A 6 mm steel cross pin joins the shank of a powered prosthetic leg to its ankle unit, and a rattle there would upset the walking controller, so a piece is needed that presses the pin back into its seat with more than the 1.9 kN it sees at heel strike. With the pin's axis as datum, the shank has a window 16.2 mm wide whose floor lies 1 mm ahead of the axis, so the pin stands out of it by 2 mm; two M4 threads open in that floor 6 mm above the axis, 7.8 mm apart. The window ends 18 mm above the axis. The ankle unit leaves room to 7 mm below the axis and, behind a sill, to 8.5 mm ahead of it; the sill's top lies 0.5 mm below the axis, and above it the front is open for screw heads and a key. Four pieces are needed a year.

The screws sit above the pin, so the piece has to work as a lever. Its top 3 mm is a heel that rests on the window's floor. Below that it stands 0.8 mm clear, and a shallow groove takes the pin. Tightening the screws can then only squeeze the pin.

I aim for 2.5 kN on the pin. With the heel about 11.5 mm above the pin and 5.5 mm above the screws, that takes 5.2 kN, or 2.6 kN for each M4.

The clamp is 15.6 mm wide, 17 mm high and 7 mm thick. The weakest section is at the screw holes: 2.5 kN × 6 mm bends 6.6 × 6.2 mm of metal with about 355 MPa. That rules out soft aluminium, so it is milled from 7075-T6, which yields at about 500. The front edges are rounded to 2.5 mm.

The part in CadQuery (millimetres):

```python
"""Bridge clamp; the bridge is the leg's shank. It rests on its heel and stands clear of the bridge below it, so that its two screws squeeze the cross pin into its seat, with 2.5 kN: the joint has no play.
The origin lies on the knee's axis, with x backward, y up and z along the pin, whose axis is at x = -54, y = -208."""

import math
import cadquery as cq


def polar(start, length, angle):
    """The point that lies length along the heading angle."""
    a = math.radians(angle)
    return (start[0] + length * math.cos(a), start[1] + length * math.sin(a))


SHORTEST_BUILD = 500  # foot shell's underside to the pyramid's top
WEARER_RISE = 23  # the bridge's foot is made to suit the wearer
FOOT_H = 70
HEEL_H = 26
PYRAMID_TOP = 38
ANKLE_Z = HEEL_H + FOOT_H
KNEE_Z = HEEL_H + SHORTEST_BUILD + WEARER_RISE - PYRAMID_TOP
CLEARANCE = {2.5: 2.9, 3: 3.4, 4: 4.5, 5: 5.5, 6: 6.6}
INNER_FACE = 21
OUTER_FACE = -15
POCKET_R = 3.5
BRIDGE_Z = (INNER_FACE + OUTER_FACE) / 2
ANKLE_TOP = -214
YOKE_Y = ANKLE_Z - KNEE_Z - ANKLE_TOP
CROSS_PIN_D = 6
CROSS_PIN_DROP = 7
CROSS_PINS = [(x, YOKE_Y - CROSS_PIN_DROP) for x in (-54, -18)]
WINDOW_TOP = -190
WINDOW_FLOOR = CROSS_PINS[0][0] - 1
GAP_H = 5
CLAMP_W, CLAMP_H, CLAMP_T, CLAMP_EDGE_R, CLAMP_GAP = 15.6, 17, 7, 2.5, 0.8
CLAMP_TOP, CLAMP_FRONT = WINDOW_TOP - GAP_H, WINDOW_FLOOR - CLAMP_T
CLAMP_SCREW_Y = -202
CLAMP_SCREW_PITCH = 7.8


def clamp_outline():
    back, bottom, heel = WINDOW_FLOOR - CLAMP_GAP, CLAMP_TOP - CLAMP_H, CLAMP_TOP - 3
    # the hollow below the heel runs out along a tangent to the heel's corner
    hollow = (back + POCKET_R, heel - CLAMP_EDGE_R)
    corner = (WINDOW_FLOOR, heel)
    lean = math.degrees(
        math.atan2(corner[1] - hollow[1], corner[0] - hollow[0])
        - math.acos(-POCKET_R / math.dist(hollow, corner))
    )
    return (
        cq.Workplane("XY", origin=(0, 0, BRIDGE_Z))
        .moveTo(CLAMP_FRONT, CLAMP_TOP)
        .lineTo(CLAMP_FRONT, bottom)
        .lineTo(back, bottom)
        .lineTo(back, hollow[1])
        .threePointArc(polar(hollow, -POCKET_R, lean / 2), polar(hollow, -POCKET_R, lean))
        .lineTo(*corner)
        .lineTo(WINDOW_FLOOR, CLAMP_TOP)
        .close()
    )


clamp = clamp_outline().extrude(CLAMP_W / 2, both=True).edges("|Z and <X").fillet(CLAMP_EDGE_R)

clamp = (
    clamp.copyWorkplane(cq.Workplane("XY", origin=(0, 0, BRIDGE_Z + CLAMP_W / 2)))
    .pushPoints(CROSS_PINS[:1])
    .hole(CROSS_PIN_D)
)

clamp = (
    clamp.copyWorkplane(cq.Workplane("ZY", origin=(CLAMP_FRONT, CLAMP_SCREW_Y, BRIDGE_Z)))
    .pushPoints([(side * CLAMP_SCREW_PITCH / 2, 0) for side in (-1, 1)])
    .hole(CLEARANCE[4])
)

result = clamp
```
